The hard ABS cover of a prosthetic shin needs a soft outer layer on its front and sides, where it rubs on trousers and knocks against furniture. Datum: centre of the knee's lower end, z up, x to the rear.

- The outside must run flush with the bare band of the cover below it. Ovals there (front x, back x, half width, superellipse exponent): z 52: −31.7, 23.1, 24.1, 2.65; z 88: −34.3, 26, 24.6, 2.95; z 128: −35.2, 31.6, 25.6, 3. The ABS underneath can be set back to suit.
- The band's upper edge climbs from z 33 at the front to about 121 at the back.
- Front links, inner faces 44 mm apart, cut into the cover's sides. They pivot at x −18, z 94, have round ends of 7.4 mm radius and swing 15° forward early in the bend and 31° back at full bend. With the knee straight, their rear edge has a heel 12.6 mm behind and 16 above that pivot, rounded by 18 mm; above it the edge is hollow, from 5.8 behind and 28.5 above through 15.8 behind and 77.5 above. Keep clear.
- A badge is glued to the ABS at the front: z 74.65 to 90.35, 14.8 mm wide below, 29.5 above, its corners rounded by 3.85 mm. It needs 0.15 mm of play all round.
- No peeling in rain or sweat. 1,500 a year.

A separate sleeve would need glue over a double-curved surface, and its edges would lift. So the skin is moulded straight on to the ABS cover, in polyurethane, and bonds to it in the mould. That saves a gluing step on every knee.

It is 1.1 mm thick: soft to the touch, and thin enough to keep the cover slim. The ABS steps back by the same amount, so skin and bare band run flush.

The top edge stands at z = 101.5 in front. At the sides it dips to z = 80.3, which is 6.3 mm below the links' round ends, and rises again behind them in two wings. The edge is rounded by 0.6 mm where cloth would catch.

In front a window with 4 mm corners stays open, so that the badge is glued to hard ABS and not to the soft layer. A slide in the mould keeps it free.

The part in CadQuery (millimetres):

```python
"""Cover skin."""

import math
import cadquery as cq

COVER_ROWS = [
    (2.5, -24, 31, 23.8, 2.4),
    (10, -25.2, 31, 24, 2.4),
    (19, -26.7, 30.7, 24, 2.45),
    (25, -27.6, 28.1, 24, 2.48),
    (34, -29.1, 25, 24, 2.53),
    (44, -30.6, 23.5, 24, 2.6),
    (52, -31.7, 23.1, 24.1, 2.65),
    (70, -33.4, 24.3, 24.3, 2.8),
    (88, -34.3, 26, 24.6, 2.95),
    (104, -34.7, 28.4, 25, 3),
    (128, -35.2, 31.6, 25.6, 3),
]
COVER_LOW = 2.5
SKIN_T = 1.1
COVER_TOP = [(-60, 101.5), (-26.6, 101.5), (-26.2, 80.3), (-7.2, 80.3), (11.3, 120.4), (60, 127.6)]
COVER_TOP_R = [2, 11.5, 11.5, 5]
BAND_TOP = [(-36, 30.5), (-28, 33.6), (-16.7, 42), (-4.7, 56.7), (7.2, 74.7), (22.1, 103.5), (29.5, 121.5), (32, 130)]
SKIN_TIP_X = 29
SKIN_EDGE_R = 0.6
NOTCH_Z, NOTCH_HALF, NOTCH_R, NOTCH_DRAFT = 118, 13.8, 2, 3  # the cover's back is cut down between its wings
BADGE_LOW = 74.5
BADGE_TOP = 90.5
BADGE_LOW_W = 15
BADGE_TOP_W = 30
BADGE_R = 4


def row_at(rows, z):
    """The row at height z, on curves that pass through the given rows and never overshoot them."""
    k = max(0, min(sum(row[0] <= z for row in rows) - 1, len(rows) - 2))
    rate = lambda i, c: (rows[i + 1][c] - rows[i][c]) / (rows[i + 1][0] - rows[i][0])

    def slope(i, c):
        p, q = rate(max(i - 1, 0), c), rate(min(i, len(rows) - 2), c)
        return 2 * p * q / (p + q) if p * q > 0 else 0

    h = rows[k + 1][0] - rows[k][0]
    t = (z - rows[k][0]) / h
    return [(1 + 2 * t) * (1 - t) ** 2 * rows[k][c] + t * (1 - t) ** 2 * h * slope(k, c) + t * t * (3 - 2 * t) * rows[k + 1][c] + t * t * (t - 1) * h * slope(k + 1, c) for c in range(1, 5)]


def cover_section(z, row, inset):
    """A full oval; its seam lies at the side, away from the mould's parting."""
    front, back, half, fullness = row
    points = []
    for k in range(24):
        c, s = math.cos(math.radians(90 + 15 * k)), math.sin(math.radians(90 + 15 * k))
        reach = (abs(c) ** fullness + abs(s) ** fullness) ** (-1 / fullness)
        points.append(cq.Vector((front + back) / 2 + ((back - front) / 2 - inset) * reach * c, (half - inset) * reach * s, z))
    return cq.Wire.assembleEdges([cq.Edge.makeSpline(points, periodic=True, parameters=list(range(25)))])


def cover_loft(rows, low, high, inset):
    count = round((high - low) / 4)
    heights = [low + (high - low) * k / count for k in range(count + 1)]
    return cq.Solid.makeLoft([cover_section(z, row_at(rows, z), inset) for z in heights])


def cover_body(inset):
    return cq.Workplane(obj=cover_loft(COVER_ROWS, COVER_LOW, COVER_ROWS[-1][0], inset))


def above_cover():
    """All above the cover's top edge, which scoops round the front links."""
    solid = (
        cq.Workplane("XZ")
        .polyline(COVER_TOP + [(COVER_TOP[-1][0], 150), (COVER_TOP[0][0], 150)])
        .close()
        .extrude(50, both=True)
    )
    for (x, z), radius in zip(COVER_TOP[1:-1], COVER_TOP_R):
        solid = solid.edges("|Y").edges(cq.selectors.NearestToPointSelector((x, 0, z))).fillet(radius)
    return solid


def back_notch():
    draft = math.radians(NOTCH_DRAFT)
    flank_y, flank_z = NOTCH_HALF + 20 * math.sin(draft), NOTCH_Z + 20 * math.cos(draft)
    return (
        cq.Workplane("YZ", origin=(15, 0, 0))
        .polyline([(-NOTCH_HALF, NOTCH_Z), (NOTCH_HALF, NOTCH_Z), (flank_y, flank_z), (-flank_y, flank_z)])
        .close()
        .extrude(45)
        .edges("|X")
        .edges("<Z")
        .fillet(NOTCH_R)
    )


def badge_prism():
    return (
        cq.Workplane("YZ", origin=(-20, 0, 0))
        .polyline([(-BADGE_LOW_W / 2, BADGE_LOW), (BADGE_LOW_W / 2, BADGE_LOW), (BADGE_TOP_W / 2, BADGE_TOP), (-BADGE_TOP_W / 2, BADGE_TOP)])
        .close()
        .extrude(-60)
        .edges("|X")
        .fillet(BADGE_R)
    )


def skin_zone():
    """All above the white band, as far back as the skin's tips."""
    zone = (
        cq.Workplane("XZ")
        .spline(BAND_TOP)
        .lineTo(60, BAND_TOP[-1][1])
        .lineTo(60, 140)
        .lineTo(-60, 140)
        .lineTo(-60, BAND_TOP[0][1])
        .close()
        .extrude(50, both=True)
    )
    behind = cq.Workplane("YZ", origin=(SKIN_TIP_X, 0, 0)).rect(400, 400).extrude(100)
    return zone.cut(behind)


def skin_form():
    above = above_cover()
    form = cover_body(0).intersect(skin_zone()).cut(above)
    top = above.shells().val()

    def on_top(edge):
        return edge.geomType() != "LINE" and all(
            top.distance(cq.Vertex.makeVertex(*edge.positionAt(t).toTuple())) < 0.01 for t in (0.2, 0.5, 0.8)
        )

    return form.edges().filter(on_top).fillet(SKIN_EDGE_R).cut(back_notch())


result = skin_form().cut(cover_body(SKIN_T)).cut(badge_prism())
```
